A flat carbon leaf spring in a prosthetic foot presses up against a steel pin on the shin's frame, and slides along it as the ankle bends. Something has to go between them.
- Pin: 8 mm across, held at both ends in walls 40 mm apart.
- The walls end in a 6.8 mm radius round the pin, and the leaf must never touch them.
- Leaf: 40 mm wide, set 5° askew, resin surface that must not be scored.
- Force up to about 1.7 kN at full bend, from nothing, at every step.
- No grease, since it would collect grit in the shoe. It should be quiet.
- Ten a year.

A metal roller would mark the resin and want grease. Acetal slides dry on both steel and laminate, and wears in place of the leaf.

The part is a plain tube that can turn on the pin, so some of the sliding becomes rolling. I make it 15 mm across. Its 7.5 mm radius stands 0.7 mm proud of the walls, which keeps the skewed leaf off them. The bore is 8.1 mm for a free fit, and that leaves a wall of 3.45 mm. At 39.4 mm long it has 0.3 mm at each end between the walls and supports nearly the whole width of the leaf.

On the pin the pressure is 1,700/(8 × 39.4) = 5.4 MPa, modest for acetal. It is turned and drilled from rod, with the outer edges broken by 0.4 mm.

The part in CadQuery (millimetres):

```python
"""Contact sleeve."""

import cadquery as cq

LEAD_IN = 0.4
ROOM_X = 20
CHIN_PIN = 8
SLEEVE_D = 15

# The outside of a shaft, with a lead-in at both ends
sleeve = (
    cq.Workplane("XY")
    .cylinder(2 * (ROOM_X - 0.3), SLEEVE_D / 2)
    .edges("%CIRCLE")
    .chamfer(LEAD_IN)
    .faces(">Z")
    .workplane()
    .hole(CHIN_PIN + 0.1)
)

result = sleeve
```
